Fitters tighten this nut at height, in gloves, without a torque wrench. It must settle the torque itself and leave proof that it was reached.

- Thread: M8 × 1.25. With the jaws shut the bolt stands 27 mm above the washer, and must not get in the way.
- Washer beneath: conical, 18 mm outside, 8.4 mm bore.
- Tools: deep 13 and 17 mm sockets.
- Tightening must end between 12.5 and 20 N m, every time.
- The clamp force is then up to 10.6 kN and stays on for life, outdoors.
- Later the connector must still come off with one of the same sockets.
- 300,000 a year.

Two hexagons answer the two jobs. The fitter drives the 13 mm one until its neck breaks; the 17 mm one, 6 mm high, remains for removal.

The neck is 9.7 mm outside and 8.5 mm inside, with a torsional modulus of 73.5 mm³. Zamak 3 shears at about 214 MPa, so it breaks at 15.7 N m, in the middle of the window. The wall is only 0.6 mm, and 0.02 mm changes the torque by 3 %. Casting alone cannot hold that, so neck and bore are turned in one chucking.

The thread fills the lower 17 mm and stops below the neck. The clamp force therefore never reaches the neck, which sees torsion alone. The bore above clears the thread and is open at the top, so the bolt passes through.

Die casting gives both hexagons and the barrel in one shot. Passivation protects the zinc.

CAD program (FreeCAD, mm):

```python
"""Shear nut."""

import math
import FreeCAD as App
import Part
from FreeCAD import Vector

EDGE_R = 0.5
CORNER_R = 2
THREAD_D = 8
HEX_PLAY = 0.1
NUT_H, BIG_AF, BIG_H, CONE_TOP, BARREL_D = 24, 17 - HEX_PLAY, 6, 8.7, 12.6
SMALL_AF, SMALL_H, BREAK_D, BREAK_W = 13 - HEX_PLAY, 4.5, 9.7, 1.5
HEX_BREAK, EJECTOR_D, EJECTOR_DEPTH = 0.1, 3, 0.2
NUT_BORE, NUT_BORE_DEPTH = 8.5, 7


def hexagon(af, start, end):
    """A hexagonal prism with corners on the x axis."""
    r = af / math.sqrt(3)
    points = [Vector(r * math.cos(math.radians(a)), r * math.sin(math.radians(a)), start)
              for a in range(0, 360, 60)]
    return Part.Face(Part.makePolygon(points + points[:1])).extrude(Vector(0, 0, end - start))


def nut_outside():
    """The nut's two hexagons, barrel and break neck."""
    big, small = (af / math.sqrt(3) - HEX_BREAK for af in (BIG_AF, SMALL_AF))
    barrel, head_z, neck_z = BARREL_D / 2, NUT_H - SMALL_H, NUT_H - SMALL_H - BREAK_W
    hexagons = hexagon(BIG_AF, 0, neck_z).fuse(hexagon(SMALL_AF, neck_z, NUT_H))

    # drawn towards +y, so that the seam falls on a flat and not on a corner
    side = [(0, 0), (big - EDGE_R, 0), (big, EDGE_R), (big, BIG_H), (barrel, CONE_TOP), (barrel, neck_z - 1),
            (barrel - EDGE_R, neck_z), (BREAK_D / 2, neck_z), (BREAK_D / 2, head_z), (small - EDGE_R, head_z),
            (small, head_z + EDGE_R), (small, NUT_H - EDGE_R), (small - EDGE_R, NUT_H), (0, NUT_H), (0, 0)]
    profile = Part.Face(Part.makePolygon([Vector(0, r, z) for r, z in side]))
    turned = profile.revolve(Vector(0, 0, 0), Vector(0, 0, 1), 360)
    barrel_ends = [e for e in turned.Edges
                   if isinstance(e.Curve, Part.Circle) and abs(e.Curve.Radius - barrel) < 1e-6]
    turned = turned.makeFillet(CORNER_R, barrel_ends)

    outside = hexagons.common(turned)
    for af, z in ((BIG_AF, CONE_TOP / 2), (SMALL_AF, head_z + SMALL_H / 2)):  # ejector pads
        outside = outside.cut(Part.makeCylinder(EJECTOR_D / 2, 2 * EJECTOR_DEPTH,
                                                Vector(0, -af / 2 - EJECTOR_DEPTH, z), Vector(0, 1, 0)))
    return outside


nut = nut_outside()
nut = nut.cut(Part.makeCylinder(THREAD_D / 2, NUT_H))
nut = nut.cut(Part.makeCylinder(NUT_BORE / 2, NUT_BORE_DEPTH, Vector(0, 0, NUT_H - NUT_BORE_DEPTH)))
nut = nut.cut(Part.makeCone(NUT_BORE / 2, 0, NUT_BORE / 2))  # 90 degree countersink

result = nut.removeSplitter()
Part.show(result)
```
